Each time the owner lifts a robot's water tank out and puts it back, its outlet pipe must plug in without dripping. Measure z from the bay floor's top face, on the pipe's axis. The pipe is 4.0 mm in diameter at z 0 and tapers to 3.6 at its tip, z -3. Below the floor a fixed boss has a 6.0 mm bore from z -1 down to a ledge at z -3. The bay floor is 2 mm thick, with a 9.6 mm hole round the pipe, and spilt water must not get through it. The tank rests flat on the bay floor, with 0.6 mm of play to each side. The floor's hole can lie 0.25 mm off the boss's axis. The seal goes in from above and must stay put when the pipe is pulled out. Tap water at low pressure; 500,000 pieces a year.

Repeated plugging and a tapered pipe call for something soft that recovers: silicone of 40 Shore A, moulded as one sleeve with a flange.

The sleeve is 6.2 mm outside, so it is squeezed in the 6.0 mm bore and stays there when the pipe leaves. Its own bore is 3.2 mm. With the pipe in, the 1.5 mm wall is left with 1.1 to 1.2 mm, a squeeze of a fifth to over a quarter below the cone. That seals at low pressure without making the tank hard to lift. It holds for a pipe in the middle. The tank can stand to one side, but it slides at 2 or 3 N and the sleeve pushes back with over 20 N per millimetre, so it should centre the pipe to about 0.1 mm. The first parts must be tried for drips with the tank pushed to each side.

The flange rests on the boss and is 8.6 mm across. Its lowest 0.2 mm is carried out to 10.3 mm as a lip, which bends up against the wall of the bay's hole as the seal goes in, and stops spilt water. A plain flange 0.1 mm past the hole's edge all round would leave a gap on one side, since the hole can lie 0.25 mm off. The lip still reaches 0.1 mm past the wall where that is farthest, and has 0.25 mm to fold in where it is nearest. It is only 0.85 mm long, because a longer one would stand up under the tank: even folded straight up, this one ends 0.05 mm below the bay floor's top.

The flange is 0.9 mm thick and ends 0.1 mm below the bay floor's top. Silicone keeps its volume, and the pipe leaves 35 mm³ in the boss for the sleeve's 43. The 8 mm³ driven out need room above the boss. A plain flange 9.8 mm across, with a cone 4.4 mm wide, would leave them less than 2 and could swell against the tank; the trimmed flange and the wider cone leave over 18.

The cone at the top is 5.6 mm wide and 1.2 mm deep, and catches the pipe's tip up to 1.0 mm off centre. The tip can be 0.85 mm off: 0.6 for the tank in the bay and 0.25 between bay and boss. A cone 4.4 mm wide would catch it only up to 0.4 mm off. A bevel at the lower end helps the sleeve into the boss.

The part in build123d (millimetres):

```python
"""Manifold seal."""

from functools import cache
from build123d import *

TANK_FLOOR = 17
INLET_BORE = 6
INLET_HOLE = 9.6
INLET_Z = (14, 16)


def outline(*corners, r=0):
    """A flat face through the corners; a third value, or r, rounds a corner."""
    if sum(a[0] * b[1] - a[1] * b[0] for a, b in zip(corners, corners[1:] + corners[:1])) < 0:
        corners = corners[::-1]
    face = Face(Wire.make_polygon([corner[:2] for corner in corners]))
    for corner in corners:
        if radius := corner[2] if len(corner) > 2 else r:
            face = face.fillet_2d(radius, [face.vertices().sort_by_distance(corner[:2])[0]])
    return face


def spun(*profile):
    """A profile of (r, z) corners, revolved about z."""
    return Solid.revolve(Plane.XZ * outline(*profile), 360, Axis.Z)


@cache
def make_manifold_seal():
    """A sleeve pushed into the fixed boss from the bay: its bore grips the tank's outlet pipe, its flange lies in the hole round it.

    The flange's thin lip bends up against the hole's wall, and stays below the tank.

    The bay floor's top face, z 0 in the brief, lies at z = 17 here.
    """
    (floor, seat), top, r = INLET_Z, TANK_FLOOR - 0.1, INLET_BORE / 2 + 0.1
    flange, lip = INLET_HOLE / 2 - 0.5, INLET_HOLE / 2 + 0.35  # the hole can lie 0.25 off the boss's axis
    with BuildPart() as seal:
        add(spun((1.6, floor), (r - 0.3, floor), (r, floor + 0.4), (r, seat), (lip, seat), (lip, seat + 0.2), (flange, seat + 0.2), (flange, top),
                 (2.8, top), (1.6, top - 1.2)))  # the cone catches the pipe's tip
    return seal.part


result = make_manifold_seal()
```
